Fixed shell of a hand-turned battery switch, with a sealed contact chamber in front and a cable bay behind. Heights z from the mounting face, radii r from the knob axis, mm; angles from the x axis, along which the rotor's walls lie at OFF, 0°.

1. Four M5 screws or nuts on a 55 square; 52.4 panel hole in front.
2. Rotor: drum r 23.2, z 34.1–42.1; neck r 10.5, z 47–57.7, pushed forward by 108 N, with a 2 mm O-ring at its foot. Its flat walls, 17.3 across, z 42.1–44, stop at −90° and +30° under 5 N·m.
3. Knob: stem r 8.4; opposed lugs r 10.4, 5 wide at −10° and 3 wide at 170° when the knob is at OFF, freed only at +30°.
4. Terminal base at z 31.5: 2 mm gasket, four 2.9 screws at r 30.7, at 28° and every 90° on, two edge notches 2.7 wide at 0° and 180°; 12.5 N·m.
5. Snap-on cover below z 1.5; closable cable openings on four sides.
6. 100,000 a year.

Chamber, bay, bearings and mounting posts belong in one piece, so I injection mould it in flame-retardant PA6-GF30 with walls near 2.3 mm. Bores widen towards the rear and the cable windows open there. The notches for the cover's hooks need slides, and the side plates' 0.25 mm seats have to spring off the core.

The rotor's neck pushes against a lip of 8.8 mm radius, which also holds the knob's lugs by 1.6 mm. Two gaps in the lip, 0.5 mm wider than the lugs on each side, free them at +30°. A gland of 12.2 mm radius squeezes the O-ring to 1.7 mm, and an 18° lead-in lets it enter.

Two wedges under the roof meet the rotor's walls. At 5 N·m they see about 14 MPa. The chamber wall presses the gasket to 1.55 mm, where the screw bosses meet the base. Two 2.4 mm keys fit the base's notches and take the nut torque. The collar is 52.25 mm at the deck, so it just passes the panel hole. A 0.4 mm fillet standing on the deck would reach 53 mm and hold a sharp-edged panel about 0.15 mm off, so I sink the fillet in a groove 0.4 mm deep round the collar. The panel then lies flat, and the deck under the groove is still 1.9 mm thick.

The model, in CadQuery:

```python
"""Housing."""

from math import cos, radians, sqrt, tan
import cadquery as cq

WALL = 2.3
DRAFT = 0.5
PLAY = 0.15
BREAK, LEAD_IN, ROOT_R = 0.3, 0.6, 0.6
ON = -90
REMOVE = 30
WIDTH, CORNER_R, COVER_T, DECK_Z, EDGE = 69.5, 5.5, 1.5, 42, 1
SIDE_DRAFT, SCALLOP, SCALLOP_R = 1, 4.8, 150
COLLAR_R, COLLAR_Z, COLLAR_ROOT = 26, 46.6, 0.4  # passes a 2-1/16 inch (52.4) panel hole
BEAD_R, BEAD_W, BEAD_Z = 21, 1.6, 47.4
HOLE_PITCH, RECESS_D = 55, 9.7
HOLE_D, POST_D, RECESS_Z, POCKET_Z = 5.5, 13, 26.5, 22  # ISO 273 holes for ISO 4762 M5 screws
POCKET_AF = 8.5
HOOK_H = 11
HOOK_T = 1.2
BARB = 0.6
BARB_LEAD = 2
LIP_R, LIP_Z = 8.8, 57.7  # bayonet lip, on a turret that shrouds the rotor
GLAND_R = 12.2
GLAND_Z = 49.6
GLAND_LEAD = 1.5
CHAMBER_R = 23.7
SCREW_R = 30.7
SCREW_ANGLE = 28
BOSS_D = 6.2
PILOT_D = 2.3
PILOT_Z = 40.4
KEY_W, KEY_R, KEY_Z, RIB_T = 2.4, 28, 24.6, 1.6
WINDOW_W, WINDOW_H, WINDOW_SIDE, WINDOW_TOP, WINDOW_R = 46, 23.1, 18.5, 31.5, 3
PANEL_T, TONGUE, TONGUE_T = 1.2, 1.2, 1.8
NUB = 0.25
NUB_AT = 1.5
BASE_Z = 31.5
GASKET_FITTED = 1.55
GASKET_W = 3
BRIDGE_W = 12.7
ROTOR_Z = 42.1
ROTOR_T = 2
NECK_R = 10.5
LUG_R = 10.4
LUGS = [(-10, 5), (170, 3)]  # angle and width: unequal, so that they enter lip and rotor one way only
LUG_GAP = 0.5
LEAN = tan(radians(DRAFT))
ROOF_Z = COLLAR_Z - WALL
STOP_H = ROOF_Z - ROTOR_Z - 2 * PLAY
HOOK_X = (HOLE_PITCH - POST_D) / 2 - LEAN * HOOK_H
CHANNEL_W = BRIDGE_W + 4 * PLAY + 2 * ROTOR_T  # over the walls of the rotor's pocket
CORNER_AT = HOLE_PITCH / sqrt(2)  # from the axis to a corner's hole
TURNS = {a: cq.Location((0, 0, 0), (0, 0, 1), a) for a in range(0, 360, 90)}
HOOKS = [TURNS[a] * cq.Location((HOOK_X, side * HOLE_PITCH / 2, COVER_T)) for a in (0, 180) for side in (-1, 1)]
BARB_FACE = [(0, HOOK_H), (BARB, HOOK_H + BARB), (BARB, HOOK_H + BARB + BREAK), (-BREAK, HOOK_H + BARB + BREAK + BARB_LEAD)]
SIDES = [turn * cq.Location((0, -WIDTH / 2, COVER_T), (1, 0, 0), 90 - SIDE_DRAFT) for turn in TURNS.values()]


def level(z):
    return cq.Workplane("XY", origin=(0, 0, z))


def mirrored(half):
    return half + [(-x, y) for x, y in reversed(half)]


def window_plate():
    """What fills a cable window and its groove; the housing's outer face is z = 0."""
    outline = mirrored([(WINDOW_W / 2, -TONGUE), (WINDOW_W / 2 - 2 * LEAN * WINDOW_SIDE, WINDOW_SIDE), (WINDOW_TOP / 2, WINDOW_H)])
    back = -PANEL_T - TONGUE_T
    panel = (
        level(0).polyline(outline).close().extrude(PANEL_T, both=True)
        .edges("|Z and (not <Y)").fillet(WINDOW_R)
    )
    tongue = (
        level(back).polyline(outline).close().offset2D(TONGUE, "intersection").extrude(TONGUE_T)
        .edges("|Z and (not <Y)").fillet(WINDOW_R + TONGUE)
    )
    # nubs that click into the groove's floor, with a long lead-in above
    tip = WINDOW_W / 2 + TONGUE + NUB
    nub = [(tip - EDGE, NUB_AT - EDGE), (tip, NUB_AT), (tip, NUB_AT + BREAK), (tip - EDGE, NUB_AT + BREAK + BARB_LEAD)]
    nubs = level(back).polyline(mirrored(nub)).close().extrude(TONGUE_T)
    # wedge, for the groove's draft
    wedge = level(back).transformed(rotate=(SIDE_DRAFT + DRAFT, 0, 0)).rect(WIDTH, WIDTH).extrude(-WALL)
    return tongue.union(nubs).cut(wedge).union(panel)


def hook(width):
    """A hook of the cover, or wider the notch that it snaps into; the post's flank is x = 0"""
    top = BARB_FACE[-1][1]
    flanks = mirrored([(width / 2, 0), (width / 2 - LEAN * top, top)])
    return (
        cq.Workplane("XZ")
        .polyline([(-HOOK_T - PLAY, 0), (-PLAY, 0), *BARB_FACE, (-HOOK_T, top)]).close()
        .extrude(width, both=True)
        .intersect(cq.Workplane("YZ").polyline(flanks).close().extrude(width, both=True))
    )


def housing_block(inset):
    """The scalloped box, or with an inset the room inside it."""
    outline = cq.Sketch().rect(WIDTH - 2 * inset, WIDTH - 2 * inset).vertices().fillet(CORNER_R - inset)
    block = level(COVER_T).placeSketch(outline).extrude(DECK_Z - COVER_T - inset, taper=SIDE_DRAFT)
    if not inset:
        block = block.faces(">Z").edges().chamfer(EDGE)
    rim = WIDTH / 2 - tan(radians(SIDE_DRAFT)) * (DECK_Z - COVER_T)
    scallop = (
        cq.Workplane(cq.Plane((rim - SCALLOP / 2, 0, DECK_Z - SCALLOP / 2), (1, 0, 1), (-1, 0, 1)))
        .center(SCALLOP_R, 0)
        .circle(SCALLOP_R + inset)
        .extrude(2 * SCALLOP, both=True)
    )
    for angle in TURNS:
        block = block.cut(scallop.rotate((0, 0, 0), (0, 0, 1), angle))
    return block


outside, inside, window, notch = housing_block(0), housing_block(WALL), window_plate(), hook(POST_D / 2)
seal_z, bore_r = BASE_Z + GASKET_FITTED, NECK_R + PLAY

# corner posts
posts = (
    level(COVER_T).polarArray(CORNER_AT + POST_D / 2, 45, 360, 4)
    .slot2D(2 * POST_D, POST_D).extrude(DECK_Z, taper=-DRAFT)
)
# screw bosses, ribbed to the chamber wall
bosses = (
    level(BASE_Z).polarArray(SCREW_R, SCREW_ANGLE, 360, 4)
    .circle(BOSS_D / 2).extrude(DECK_Z - BASE_Z, taper=-DRAFT)
)
ribs = (
    level(BASE_Z).polarArray(SCREW_R - BOSS_D / 2, SCREW_ANGLE, 360, 4)
    .rect(BOSS_D, RIB_T).extrude(DECK_Z - BASE_Z, taper=-DRAFT)
)
# keys that lead the base in and take the nuts' torque from it
keys = (
    level(KEY_Z).pushPoints([(-WIDTH / 2, 0), (WIDTH / 2, 0)])
    .slot2D(WIDTH - 2 * KEY_R, KEY_W).extrude(DECK_Z - KEY_Z, taper=-DRAFT)
)
# the bosses limit the gasket's squeeze
gasket = level(BASE_Z).circle(CHAMBER_R + GASKET_W + 2 * PLAY).extrude(GASKET_FITTED)
room = inside.cut(posts).cut(bosses).cut(ribs).cut(keys).union(gasket)

# lip, rotor bore, O-ring gland with its lead-in, chamber wall, collar, bead and turret
section = [
    (LIP_R, LIP_Z), (bore_r - LEAN * (LIP_Z - GLAND_Z), LIP_Z), (bore_r, GLAND_Z), (GLAND_R, GLAND_Z),
    (GLAND_R, ROOF_Z + GLAND_LEAD), (GLAND_R + GLAND_LEAD / 3, ROOF_Z),
    (CHAMBER_R - PLAY, ROOF_Z), (CHAMBER_R, seal_z), (COLLAR_R, seal_z), (COLLAR_R + PLAY, DECK_Z - EDGE),
    (COLLAR_R, COLLAR_Z), (BEAD_R, COLLAR_Z), (BEAD_R - PLAY, BEAD_Z), (BEAD_R - BEAD_W + PLAY, BEAD_Z),
    (BEAD_R - BEAD_W, COLLAR_Z), (GLAND_R + WALL, COLLAR_Z), (GLAND_R + WALL - PLAY, GLAND_Z + EDGE),
    (bore_r + WALL, GLAND_Z + WALL), (NECK_R + WALL, LIP_Z), (NECK_R + EDGE, LIP_Z + WALL),
    (LIP_R + LEAD_IN, LIP_Z + WALL), (LIP_R, LIP_Z + WALL - LEAD_IN),
]
roots = [(CHAMBER_R - PLAY, ROOF_Z), (GLAND_R + WALL, COLLAR_Z)]
turret = (
    cq.Workplane("XZ").polyline(section).close().revolve(360, (0, 0, 0), (0, 1, 0))
    .edges("%CIRCLE")
    .filter(lambda e: any(abs(e.radius() - r) < 0.01 and abs(e.Center().z - z) < 0.01 for r, z in roots))
    .fillet(ROOT_R)
)
housing = (
    outside.cut(room)
    .cut(level(0).circle(CHAMBER_R + WALL / 2).extrude(DECK_Z))
    # groove that sinks the collar's root fillet, so that a sharp-edged panel lies flat on the deck
    .cut(level(DECK_Z - COLLAR_ROOT).circle(COLLAR_R + 2 * COLLAR_ROOT).extrude(COLLAR_ROOT))
    .union(turret)
)
housing = (
    housing.edges("%CIRCLE")
    .filter(lambda e: COLLAR_R < e.radius() < COLLAR_R + PLAY and abs(e.Center().z - DECK_Z + COLLAR_ROOT) < PLAY)
    .fillet(COLLAR_ROOT)
)

# two wedges that stop the rotor's pocket walls at ON and REMOVE
stops = (
    cq.Sketch()
    .rect(2 * CHAMBER_R, CHANNEL_W, angle=(ON + REMOVE) / 2 + 90)
    .circle(CHAMBER_R + EDGE, mode="i")
    .rect(WIDTH, CHANNEL_W, angle=ON, mode="s")
    .rect(WIDTH, CHANNEL_W, angle=REMOVE, mode="s")
)
housing = housing.union(level(ROOF_Z - STOP_H).placeSketch(stops).extrude(STOP_H))

# gaps that free the knob's lugs at REMOVE
for angle, width in LUGS:
    gap = (
        level(LIP_Z)
        .box(2 * LUG_R, width + 2 * LUG_GAP, WALL, centered=(False, True, False))
        .rotate((0, 0, 0), (0, 0, 1), angle + REMOVE)
        .intersect(level(LIP_Z).circle(LUG_R + PLAY).extrude(WALL))
    )
    housing = housing.cut(gap)

recesses = (
    level(RECESS_Z).rarray(HOLE_PITCH, HOLE_PITCH, 2, 2)
    .circle(RECESS_D / 2 - LEAN * (DECK_Z - RECESS_Z)).extrude(DECK_Z - RECESS_Z, taper=-DRAFT)
)
pockets = (
    level(COVER_T).polarArray(CORNER_AT, 45, 360, 4)
    .polygon(6, POCKET_AF / cos(radians(30))).extrude(POCKET_Z - COVER_T, taper=DRAFT)
)
holes = level(0).rarray(HOLE_PITCH, HOLE_PITCH, 2, 2).circle(HOLE_D / 2).extrude(DECK_Z)
pilots = level(0).polarArray(SCREW_R, SCREW_ANGLE, 360, 4).circle(PILOT_D / 2).extrude(PILOT_Z)
housing = (
    housing.cut(recesses)
    .cut(pockets)
    .cut(level(0).pushPoints(HOOKS).eachpoint(lambda loc: notch.val().moved(loc)))
    .cut(holes)
    .cut(pilots)
    .cut(level(0).pushPoints(SIDES).eachpoint(lambda loc: window.val().moved(loc)))
)

result = housing
```
